A cabinet door is held shut by a magnet on the cabinet front, and a sensor checks that it is closed. This part, inside the door, is what both of them act on.

With the magnet's axis as datum and the door shut:
- The pot magnet is 20 mm in diameter, stands 6 mm out of the cabinet front and pulls with 27 N.
- An inductive sensor, 8 mm in diameter with 4 mm range, is 42 mm above the axis and stands out 4.5 mm.
- The door offers two M4 threaded bosses, 22 mm above and below the axis. Their ends are 8 mm from the cabinet front.
- The door's folded edge is 13.5 mm to one side of the axis.
- Indoor air, with occasional splashes.
- One per cabinet, 30 a year.

Magnet and inductive sensor both want steel, so this is a DC01 plate, laser-cut and powder coated. The coat costs a little of the magnet's pull.

The bosses end 8 mm from the cabinet and the magnet takes 6, which leaves 2 mm for the plate. Its face then lies 1.5 mm from the sensor, well inside the 4 mm range.

- **Width 22 mm:** covers the magnet with 1 mm to spare each side and clears the door's edge by 2.5 mm.
- **Length 100 mm:** the sensor's far edge is at 46 mm, and the plate reaches 50. Being symmetrical, it fits either way up.
- **Holes:** two of 4.5 mm, 44 mm apart.

Opening the door bends it with 27 x 44/4 = 297 N mm, or 20 MPa on 14.7 mm³.

The model, in FreeCAD:

```python
"""Strike plate."""

import FreeCAD as App
import Part
from FreeCAD import Vector

GLAZING_T = 2
STRIKE_W = 22
STRIKE_H = 100
STRIKE_PITCH = 44
CLEAR = {3: 3.4, 4: 4.5, 5: 5.5, 6: 6.6}


def pair(pitch, middle=0):
    return [middle - pitch / 2, middle + pitch / 2]


def holes(d, places):
    return [Part.makeCylinder(d / 2, GLAZING_T + 2, Vector(x, y, -1)) for x, y in places]


strike = Part.makeBox(STRIKE_W, STRIKE_H, GLAZING_T, Vector(-STRIKE_W / 2, -STRIKE_H / 2, 0))
corners = [e for e in strike.Edges if e.BoundBox.ZLength > GLAZING_T / 2]
strike = strike.makeFillet(3, corners)
strike = strike.cut(holes(CLEAR[4], [(0, y) for y in pair(STRIKE_PITCH)]))

result = strike
Part.show(result)
```
